- Purpose: hold a UAV's filler tube down in its fuel tank, while petrol is poured through the same passage.
- Datum: the seat inside the tube, on which the fastener bears; depths are measured down from it.
- Above the seat the tube's bore is 20.5 mm, and its mouth is 72.5 mm up. That is the only access.
- Below the seat the tube narrows to 16.5 mm for 19 mm.
- The tank's polyethylene boss is tapped M16 x 1.5 from 20 to 32 mm deep.
- An O-ring seals the tube without any clamping, and flats on the tube take the torque of the cap.
- It must come out again whenever the tank is removed.
- Yearly need: 60.

Fuel has to run through the fastener, so it is a hollow screw. I turn it from 6061 aluminium. A plastic screw would be weak here, because a 12 mm bore inside an M16 thread leaves only 2 mm of wall, measured over the thread.

The head is 20 mm across and 5 mm high, which passes down the 20.5 mm bore. A spanner cannot reach it, so the drive is a 10 mm hexagon broached through the head into the bore, for a long key. The hexagon is also the narrowest place for the fuel, with 87 square millimetres.

The shank is 31 mm long. Its last 14 mm are threaded, and 11 mm of that engage in the boss. That is a good length for soft polyethylene, which only has to hold the tube in place. The end stops 1 mm short of the boss's lower edge and is chamfered, so that it finds the thread blind.

CAD program (build123d, mm):

```python
"""Filler screw. Hollow, for the fuel; a long hexagon key reaches it down the filler tube, which it holds in the tank."""

import math
from build123d import *

def turned(profile):
    """A round piece about z, from its corners (radius, z)."""
    with BuildPart() as part:
        with BuildSketch(Plane.XZ):
            Polygon(*profile, align=None)
        revolve(axis=Axis.Z)
    return part.part


HOLLOW_THREAD = 16
HOLLOW_LENGTH = 31
HOLLOW_HEAD = (20, 5)
HOLLOW_BORE = 12
HOLLOW_KEY = 10


def filler_screw_blank():
    r, head, high, bore, key = HOLLOW_THREAD / 2, HOLLOW_HEAD[0] / 2, HOLLOW_HEAD[1], HOLLOW_BORE / 2, HOLLOW_KEY / 2
    return turned([(bore, -HOLLOW_LENGTH), (r - 1, -HOLLOW_LENGTH), (r, 1 - HOLLOW_LENGTH), (r, 0), (head, 0), (head, high), (key, high), (key, -high),
                   (bore, -high - (bore - key) * math.tan(math.radians(31)))])


with BuildPart() as part:
    add(filler_screw_blank())
    with BuildSketch():
        RegularPolygon(HOLLOW_KEY / 2, 6, major_radius=False)
    extrude(amount=HOLLOW_HEAD[1] + 1, both=True, mode=Mode.SUBTRACT)

result = part.part
```
